A robot's wiring runs as a flat bundle of leads and air tubes in two layers. On either side of a moving loop it must be held still, so that the loop's movement doesn't travel along it. The same piece serves both places.

- Bundle: up to 41 mm wide and 11 mm high, wrapped in foam tape until it is gripped.
- Seat: a flat face with two M3 threads 58 mm apart, on a line across the bundle and centred on it. The smaller seat is 76 mm long and 18 mm wide.
- The bundle is laid on the seat first, and the piece is fitted over it from above with a hex key.
- Load: a fitter's tug of 50 N along the bundle.
- Inside a closed, dry housing, up to 65 °C.
- Two per robot, 2,000 a year.

A bridge over the bundle, screwed down at both ends, does the job with one strip. Inside it is 42 mm wide and 13 mm high, so the foam tape takes up the last 1 mm of width and 2 mm of height, and grips without crushing the air tubes.

I cut it by laser from 1.52 mm DC01 sheet and bend it four times, which needs no tool of its own. The strip is 10 mm wide. A 50 N tug at the top puts 50 × 13 / 2 = 325 N mm on each leg, and 325 / (1.52 × 10² / 6) = 13 MPa is little for this steel.

The feet bring the length to 68 mm, inside the 76 mm seat. Their 3.4 mm holes are 58 mm apart and start 3.3 mm beyond the bend, so they stay round and the screw heads sit flat. The inside bend radius equals the sheet's thickness. Zinc plating keeps rust off the cut edges.

The part in build123d (millimetres):

```python
"""Cable saddle. Holds the harness flat beside its loops"""

from types import SimpleNamespace as Sizes
from build123d import *

METRIC = {3: (0.5, 3.4, 5.5), 4: (0.7, 4.5, 7), 5: (0.8, 5.5, 8.5), 6: (1, 6.6, 10), 8: (1.25, 9, 13)}
SADDLE = Sizes(span=42, height=13, width=10, t=1.52, pitch=58, length=68)


def rounded(points):
    """The face of a polygon whose corners (x, y, radius) are rounded, or chamfered where the size is negative."""
    with BuildSketch() as sketch:
        with BuildLine():
            Polyline(*[p[:2] for p in points], close=True)
        make_face()
        for x, y, *r in points:
            if r and r[0]:
                (fillet if r[0] > 0 else chamfer)(sketch.vertices().sort_by_distance((x, y, 0))[0], abs(r[0]))
    face = sketch.face()
    return face if face.normal_at().Z > 0 else -face


t, inner, top, end = SADDLE.t, SADDLE.span / 2, SADDLE.height, SADDLE.length / 2
under = [(end, 0), (inner, 0, 2 * t), (inner, top, t)]
over = [(inner + t, top + t, 2 * t), (inner + t, t, t), (end, t)]
section = under + [(-x, *rest) for x, *rest in under[::-1]] + [(-x, *rest) for x, *rest in over[::-1]] + over
with BuildPart() as saddle:
    extrude(Plane.XZ * rounded(section), SADDLE.width / 2, both=True)
    with GridLocations(SADDLE.pitch, 0, 2, 1):
        Hole(METRIC[3][1] / 2)

result = saddle.part
```
